This gear drives a toy's visible gears and must let go when they jam.

It runs loose on an upright 3 mm journal. Datum is the journal's upper end, heights upwards. Directly above sits a clutch dog fixed to the shaft: 7 mm across, 2 mm thick, with six notches for 45° ramps 0.6 mm high and 0.5 mm wide at the crest; the notches run outwards from 2 mm off the axis. From below, a spring of 4.2 mm outside diameter, its top at -2.6 mm, pushes the gear up with 6.2 N. To slip, the gear drops 0.6 mm.

It drives 14 face teeth of module 1 with 20° flanks, at 12 to 14. Their axis crosses the shaft's at right angles at 8 mm, and they lie 6.5 to 7.9 mm from that axis. The drive needs 13 mN m. Greased, 58 rpm, 200,000 a year.

The clutch is moulded into the gear, so only a spring and a dog are needed besides. A recess of 7.4 mm in the top takes the dog, and six 45° ramps stand on its floor. With 6.2 N at a mean radius of 2.85 mm they hold 18 mN m without friction, and an estimated 21 to 28 mN m greased, against the 13 needed.

The 12 teeth are 2.8 mm wide, twice the length of the face teeth. The gear can therefore drop its 0.6 mm to slip and still cover them fully. About 1 mm of wall remains between recess and tooth roots.

A 5.2 mm hub reaches down to the spring and lengthens the 3.1 mm bore to 2.6 mm, which guides the gear as it slides. Acetal slides well on greased steel.

The part in FreeCAD (millimetres):

```python
"""Take-off gear. Loose on its shaft: the spring lifts its ramps into the clutch dog.

z = 0 is the underside of the teeth, 0.6 mm below the journal's upper end.
"""

import math
import FreeCAD as App
import Part
from FreeCAD import Vector

JOURNAL = 3
PLAY = 0.1
JOURNAL_BORE = JOURNAL + PLAY
LEAD_IN = 0.3
PRESSURE_ANGLE = 20
MODULE = 1
DISPLAY_BACKLASH = 0.3
TAKE_OFF = 12
WIDE_HUB = 5.2
SPRING_Z = 26.6
SPRING_FITTED = 6
TAKE_OFF_Z = 34.6
TAKE_OFF_WIDTH = 2.8
CLUTCH_Z = 35.2
DOG_D = 7
RAMP_HIGH = 0.6


def toward(way, length):
    return Vector(length * math.cos(math.radians(way)), length * math.sin(math.radians(way)), 0)


def involute(angle):
    return math.tan(angle) - angle


def spur(teeth, module, backlash, addendum=0.9, rounding=0.18):
    """The outline of a spur gear with rounded tips; a tooth lies on +x."""
    pitch, angle = module * teeth / 2, math.radians(PRESSURE_ANGLE)
    base, root, tip = pitch * math.cos(angle), pitch - 1.25 * module, pitch + addendum * module
    half = lambda r: math.degrees((math.pi * module - backlash) / (4 * pitch) + involute(angle) - involute(math.acos(min(base / r, 1))))
    foot, shoulder, edges = max(base, root), tip - rounding * module, []
    middle = (foot + shoulder) / 2
    low = root if foot - root > 0.25 * module else foot
    for k in range(teeth):
        flank = lambda r, way, k=k: toward(360 * k / teeth + way * half(r), r)
        if low < foot:
            edges.append(Part.makeLine(flank(low, -1), flank(foot, -1)))
        edges.append(Part.Arc(flank(foot, -1), flank(middle, -1), flank(shoulder, -1)).toShape())
        edges.append(Part.Arc(flank(shoulder, -1), flank(tip, 0), flank(shoulder, 1)).toShape())
        edges.append(Part.Arc(flank(shoulder, 1), flank(middle, 1), flank(foot, 1)).toShape())
        if low < foot:
            edges.append(Part.makeLine(flank(foot, 1), flank(low, 1)))
        edges.append(Part.Arc(flank(low, 1), toward(360 * (k + 0.5) / teeth, root - 0.05 * module), flank(low, -1, k + 1)).toShape())
    return Part.Face(Part.Wire(edges))


def bore(d, low, high, taper=0):
    """A through hole with a lead-in at both ends; with a taper it opens downward."""
    lead, wide = min(LEAD_IN, (high - low) / 8), d / 2 + taper * (high - low)
    points = [(0, low), (wide + lead, low), (wide, low + lead), (d / 2, high - lead), (d / 2 + lead, high), (0, high), (0, low)]
    profile = Part.Face(Part.makePolygon([Vector(x, 0, z) for x, z in points]))
    return profile.revolve(Vector(0, 0, 0), Vector(0, 0, 1), 360)


def clutch_ramps(inner, outer):
    """Six teeth with flanks of 45 degrees, standing on z = 0."""
    top = 0.25
    foot = top + RAMP_HIGH
    points = [(-foot, 0), (foot, 0), (top, RAMP_HIGH), (-top, RAMP_HIGH), (-foot, 0)]
    profile = Part.Face(Part.makePolygon([Vector(inner, y, z) for y, z in points]))
    ramp = profile.extrude(Vector(outer - inner, 0, 0))
    return [ramp.rotated(Vector(0, 0, 0), Vector(0, 0, 1), 60 * k) for k in range(6)]


floor, hub = CLUTCH_Z - TAKE_OFF_Z, SPRING_Z + SPRING_FITTED - TAKE_OFF_Z
gear = spur(TAKE_OFF, MODULE, DISPLAY_BACKLASH, 0.75).extrude(Vector(0, 0, TAKE_OFF_WIDTH))
gear = gear.multiFuse([
    Part.makeCylinder(4.5, 0.8, Vector(0, 0, -0.8)),
    Part.makeCylinder(WIDE_HUB / 2, -hub, Vector(0, 0, hub)),
]).removeSplitter()
gear = gear.cut(Part.makeCylinder(DOG_D / 2 + 0.2, TAKE_OFF_WIDTH, Vector(0, 0, floor)))
ramps = [ramp.translated(Vector(0, 0, floor)) for ramp in clutch_ramps(2.2, DOG_D / 2 + 0.4)]
gear = gear.multiFuse(ramps).removeSplitter()
gear = gear.cut(bore(JOURNAL_BORE, hub, floor)).removeSplitter()

result = gear
Part.show(result)
```
